Close the stern end of a sealed float and give a cable socket a place there. The vehicle has two floats, so two are needed a year.

The float is PVC pressure pipe, 75 mm outside with a 4.5 mm wall. Take its sawn end as datum. The socket has an M10 x 1 stem 11 mm long, and a 14 mm hexagon with an O-ring under it, which needs a flat face on the pipe's axis. It must be replaceable from outside while the closure stays in the float. Inside, a wire joint begins about 48 mm from the pipe's end.

The sea presses with 0.6 MPa at 60 m, and with 0.9 MPa on test. The air inside is the vehicle's lift, so the joint may never leak and added weight counts.

Since the pipe is PVC, a PVC plug can be solvent-cemented into it, which makes a lasting seal with no O-ring. For two pieces it is turned from rod.

The sea's push at 60 m is 0.6 × π/4 × 75² = 2.7 kN. I don't leave that to the cement: a 4 mm flange, flush with the pipe, rests on the pipe's end and passes the load on at under 3 MPa. The spigot is 65.9 mm across and 14 mm long, with 0.1 mm of play in the bore for cement.

To save weight, the inside is hollowed between a 59 mm bore and a 20 mm boss, down to an 8 mm floor. A plain disc of that thickness would see 1.27 × 0.6 × (29.5/8)² = 10 MPa. The boss stiffens it round the hole and gives the M10 x 1 thread its full length. The outer edge is rounded by 2 mm.

The model, in FreeCAD:

```python
"""Float plug. Carries a bulkhead socket, so that no moulded plug has to pass through the float.
Its outer face is z = 0, and the spigot points toward -z; the pipe's sawn end, the datum, is at z = -4."""

import FreeCAD as App
import Part
from FreeCAD import Vector

FITTING_THREAD = 10
FLOAT_D = 75
FLOAT_END_R = 2
FLOAT_PLUG_D, FLOAT_SPIGOT_L, FLOAT_FLANGE = 65.9, 14, 4  # the spigot is turned 0.1 under its own pipe's measured bore
FLOAT_PLUG_FLOOR, FLOAT_PLUG_BORE, FLOAT_PLUG_BOSS = 8, 59, 20
FLOAT_PLUG_L = FLOAT_FLANGE + FLOAT_SPIGOT_L


def rod(d, z0, z1):
    """A cylinder on the z axis."""
    return Part.makeCylinder(d / 2, z1 - z0, Vector(0, 0, z0))


def ring(inner, outer, z0, z1):
    return rod(outer, z0, z1).cut(rod(inner, z0, z1))


def rims(part, d, z):
    """The circular edges round the z axis at a diameter and z."""
    circles = [e for e in part.Edges if isinstance(e.Curve, Part.Circle)]
    return [e for e in circles if abs(2 * e.Curve.Radius - d) < 0.01 and abs(e.Curve.Center.z - z) < 0.01]


def float_end(thread):
    """Its flange stops on the pipe's end, where the sea presses it. Tapped, so that the socket is changed from outside."""
    part = rod(FLOAT_D, -FLOAT_FLANGE, 0)
    part = part.fuse(rod(FLOAT_PLUG_D, -FLOAT_PLUG_L, -FLOAT_FLANGE)).removeSplitter()
    part = part.makeChamfer(1, rims(part, FLOAT_PLUG_D, -FLOAT_PLUG_L))
    part = part.cut(ring(FLOAT_PLUG_BOSS, FLOAT_PLUG_BORE, -FLOAT_PLUG_L, -FLOAT_PLUG_FLOOR))
    return part.cut(rod(thread, -FLOAT_PLUG_L, 0))


plug_end = float_end(FITTING_THREAD)
result = plug_end.makeFillet(FLOAT_END_R, rims(plug_end, FLOAT_D, 0))
Part.show(result)
```
